This bracket holds the upright stem of a suction cup, 10 mm in diameter and clamped between two nuts 12 mm across flats, at 12 mm from the face of a 22 mm wide upright foot. The foot's top edge is 24 mm above the press plate and its face is flat from 6 mm up; two M3 screws pass through it from the far side, 11 mm apart and 14 mm above the plate, while the stem must be gripped with the bracket's top face 26 mm above the plate. Three hundred a year are wanted, each carrying 11 N along the stem in a dry packing hall.

The stem needs a flat shelf and the foot a flat leg, so this is another job for laser-cut and bent 304 sheet, 3 mm thick and 22 mm wide.

The shelf is 25 mm long, with a 10.5 mm hole 12 mm from the leg's outer face. The 3 mm inner bend ends 6 mm from that face, so the flats of a 12 mm nut just clear it, and its corners need their chamfer. Beyond the hole 7.75 mm of sheet remains.

The leg reaches 18 mm down from the top face, to 8 mm above the plate, which keeps it off the foot's own bend. Its two M3 holes lie 12 mm below the top face and are tapped in the sheet, since a nut there would crowd the stem. They are close to the bend, so they are drilled after bending and stay round. The 10.5 mm hole is closer still, its edge only 0.75 mm from the bend, so it too is drilled after bending, not cut with the blank. The load bends the sheet with 132 N·mm, about 5.5 MPa in the 16 mm left beside the M3 holes.

The model, in FreeCAD:

```python
"""Cup arm. Lies upside down, its top face on z = 0 and the leg's outer face on x = 0.

ARM_Z (the shelf's underside) and BRACKET_SCREW_Z are heights in the machine, where the press plate's top is at -118.
"""

import math

import FreeCAD as App
import Part
from FreeCAD import Vector

CLEAR = {3: 3.4, 4: 4.5, 5: 5.5, 6: 6.6, 8: 9, 10: 10.5}
SHEET_T, BEND_R, BRACKET_W = 3, 3, 22
ARM_Z, ARM_BACK, ARM_REACH, ARM_LEG = -95, 13, 12, 15
BRACKET_SCREW_Y = 5.5
BRACKET_SCREW_Z = -104
SIDES = (-1, 1)


def angle_strip(flat, leg):
    """A bent strip with its heel on the y axis: one leg along +x, the other along +z."""
    def point(x, z):
        return Vector(x, -BRACKET_W / 2, z)

    bend = BEND_R + SHEET_T  # the bend's centre is this far from both outer faces
    inner_mid = bend - BEND_R * math.sqrt(0.5)
    outer_mid = bend - bend * math.sqrt(0.5)
    section = Part.Wire([
        Part.makePolygon([point(bend, 0), point(flat, 0), point(flat, SHEET_T), point(bend, SHEET_T)]),
        Part.Arc(point(bend, SHEET_T), point(inner_mid, inner_mid), point(SHEET_T, bend)).toShape(),
        Part.makePolygon([point(SHEET_T, bend), point(SHEET_T, leg), point(0, leg), point(0, bend)]),
        Part.Arc(point(0, bend), point(outer_mid, outer_mid), point(bend, 0)).toShape(),
    ])
    return Part.Face(section).extrude(Vector(0, BRACKET_W, 0))


strip = angle_strip(ARM_REACH + ARM_BACK, ARM_LEG + SHEET_T)
holes = [Part.makeCylinder(CLEAR[10] / 2, SHEET_T + 2, Vector(ARM_REACH, 0, -1))]
for s in SIDES:
    at = Vector(-1, s * BRACKET_SCREW_Y, ARM_Z + SHEET_T - BRACKET_SCREW_Z)
    holes.append(Part.makeCylinder(1.5, SHEET_T + 2, at, Vector(1, 0, 0)))
arm = strip.cut(holes)

result = arm
Part.show(result)
```
